- Carries the servo motor of a belt-driven milling spindle and slides up and down to tension the belt.
- Heights are above the spindle axis. The motor's axis is at 205, with 3 mm of travel each way.
- Motor, behind the plate: 110 mm spigot, 3.5 high; four M8 threads on a 130 circle at 45 degrees; flange 154 square; 32 kg, 359 long.
- Its pulley's 42 mm spacer turns through the plate.
- Belt case, in front: a flat machined wall up to 285. Four M8 screws come through its slots, 18 either side at 112 and 31 either side at 259, and reach 15.4 past the wall.
- A jack tab, 9.5 thick, joins the front face above the case, from 290.5 to 300.
- Below, a bracket's top lies at 67.
- On the operator's side nothing may pass 100 mm from the axis.
- Torque 20 N m. 300 a year.

The plate has to slide flat on the case with a motor bolted to its back. Its front must therefore be free of screw heads, and its thickness must hold both sets of M8 screws.

Plate of 15.88 mm does so. The motor screws' heads, 8 mm high, lie in seats 8.5 deep, with 7.4 mm of steel under them. The case screws get almost the full thickness as thread, and end just short of the motor's flange.

Lying, the motor's weight pulls at the upper case screws: 314 N x 195 mm / 147 mm = 420 N for the pair, which is little for M8.

A 110.04 mm recess, 4 deep, centres the motor. The 50 mm bore leaves 4 mm round the turning spacer.

The outline is 164 wide, 82 each side. It starts at 72, so at the lowest setting 2 mm remains over the bracket, and ends at 300 to back the tab.

The outline is laser cut from mild steel, which welds well to the tab. Recess and holes are milled, and the plate is powder coated. The front where it slides on the case, the motor's seat with its recess, and the threads are masked first: a coat of 0.08 mm would close the recess to 109.88 mm, and the 110 mm spigot would not enter.

The part in FreeCAD (millimetres):

```python
"""Motor plate."""

import FreeCAD as App
import Part
from FreeCAD import Vector
from math import cos, radians, sin

REAR_WALL = 69
CASE_BEVEL = 9
TEETH = 40
BELT_PITCH = 5
BELT_TEETH = 122
CENTRES = (BELT_TEETH - TEETH) * BELT_PITCH / 2
PLATE_T, PLATE_W, PLATE_LOW, PLATE_HIGH = 15.88, 164, 72, 300
MOTOR_PILOT = 110
MOTOR_CIRCLE = 130


def drill(part, *patterns):
    """Cuts the holes into the part that is being built."""
    for places, d, depth in patterns:
        part = part.cut([Part.makeCylinder(d / 2, depth, Vector(*p)) for p in places])
    return part


def circle(d, count, z, start=0, y=0):
    return [(d / 2 * cos(a), y + d / 2 * sin(a), z) for a in (radians(start + 360 * k / count) for k in range(count))]


def pairs(z, *spots):
    return [(side * x, y, z) for x, y in spots for side in (-1, 1)]


def bevelled(width, low, high, bevel):
    """A rectangle with its upper corners cut off."""
    x = width / 2
    return [(-x, low), (x, low), (x, high - bevel), (x - bevel, high), (bevel - x, high), (-x, high - bevel)]


CASE_SLOTS = pairs(REAR_WALL + 2, (18, 112), (31, 259))
PLATE_OUTLINE = bevelled(PLATE_W, PLATE_LOW, PLATE_HIGH, CASE_BEVEL)
PILOT_D, PILOT_DEPTH = MOTOR_PILOT + 0.04, 4

# places, diameter, depth
PLATE_MOTOR_HOLES = (circle(MOTOR_CIRCLE, 4, 0, 45, CENTRES), 9, PLATE_T)
PLATE_MOTOR_SEATS = (PLATE_MOTOR_HOLES[0], 14, 8.5)
PLATE_BORE = ([(0, CENTRES, 0)], 50, PLATE_T)
PLATE_TAPS = ([(x, y, 0) for x, y, _ in CASE_SLOTS], 8, PLATE_T + 2.5)


def motor_plate_blank():
    points = [Vector(x, y, 0) for x, y in PLATE_OUTLINE]
    outline = Part.makePolygon(points + points[:1])
    return Part.Face(outline).extrude(Vector(0, 0, PLATE_T))


plate = motor_plate_blank()
plate = plate.cut(Part.makeCylinder(PILOT_D / 2, PILOT_DEPTH + 1, Vector(0, CENTRES, PLATE_T - PILOT_DEPTH)))
plate = drill(plate, PLATE_MOTOR_HOLES, PLATE_MOTOR_SEATS, PLATE_BORE, PLATE_TAPS)

result = plate.removeSplitter()
Part.show(result)
```
